Waste resist and solvent leave a spin coater's bowl by gravity, through the cabinet that also holds the electrics. This part leads them from the bowl's floor to a hose tail at the rear.

Measure from the centre of the drain hole, at the floor's upper face.
- The hole is 20 mm across, in a floor 1.5 mm thick. Nothing may stand above the floor.
- The hose tail's front end is 245.2 mm to the rear and 68.6 mm down. Its axis falls 2° to the rear. It measures 19 mm outside and 15 mm inside.
- A flat plate lies 74 mm below the floor and reaches 40 mm to the rear of the hole.
- No stretch may be level or rise.
- No joint inside the cabinet may be able to work loose or leak: PGMEA, acetone and isopropanol would drip onto live parts.
- There is no pressure, only a few millilitres per wafer.
- 60 a year.

A hose would be cheaper, but its clamps could leak onto the electrics. So this is one length of 316L tube, 20 × 1.5 mm, with a single bend, welded to the bowl and to the hose tail. The 17 mm bore has no joint between those welds.

The tube drops straight from the hole and turns through 88°, which leaves the long run falling 2°. Over that run it loses another 8.6 mm. Its upper end is flush with the floor, so no rim holds liquid back.

The bend has a centre-line radius of 30 mm, one and a half diameters. The two centre lines meet 60 mm below the floor. At the plate's rear edge the tube's underside is then still 2.6 mm clear of it.

One weak spot remains. The tail's bore is 2 mm smaller, and the 1 mm step at the bottom keeps back a shallow pool some 29 mm long (1 / tan 2°).

The model, in build123d:

```python
"""Drain elbow. Its origin is where the two centre lines meet, 60 mm below the centre of the drain hole at the floor's upper face; y points to the rear and z up."""

import math
from build123d import *

WIDTH = 620  # cabinet, across and front to back
HALF = WIDTH / 2
CX, CY = -10, -15  # axis of bowl, spindle and lid
WELL_Z = 186
OUTLET_R, OUTLET_WALL, OUTLET_FALL = 66, 1.5, 2  # exhaust and drain are welded through from the bowl to the outside, and fall so many degrees
EXHAUST_TURN = 65
EXHAUST_Z = 128
DRAIN_D, DRAIN_TURN, DRAIN_Z, DRAIN_BEND = 20, 115, 126, 30
STUB_IN = 20
Y = Vector(0, 1, 0)


def polar(radius, angle):
    return radius * math.cos(math.radians(angle)), radius * math.sin(math.radians(angle))


def on_axis(z):
    return Pos(CX, CY, z)


def round_axis(radius, angle, z):
    return on_axis(z) * Pos(*polar(radius, angle))


EXHAUST_AT, DRAIN_AT = round_axis(OUTLET_R, EXHAUST_TURN, EXHAUST_Z), round_axis(OUTLET_R, DRAIN_TURN, DRAIN_Z)
OUTLET_WAY = Y.rotate(Axis.X, -OUTLET_FALL)
EXHAUST_RUN, DRAIN_RUN = [(HALF - elbow.position.Y) / OUTLET_WAY.Y for elbow in (EXHAUST_AT, DRAIN_AT)]


def ring(inner, outer):
    with BuildSketch() as sketch:
        Circle(outer / 2)
        Circle(inner / 2, mode=Mode.SUBTRACT)
    return sketch.sketch


d = DRAIN_D
rise = WELL_Z - DRAIN_Z
radius = DRAIN_BEND
run = DRAIN_RUN - STUB_IN

with BuildPart() as tube:
    with BuildLine(Plane.YZ):
        FilletPolyline((0, rise), (0, 0), polar(run, -OUTLET_FALL), radius=radius)
    with BuildSketch(Plane.XY.offset(rise)):
        add(ring(d - 2 * OUTLET_WALL, d))
    sweep()

result = tube.part
```
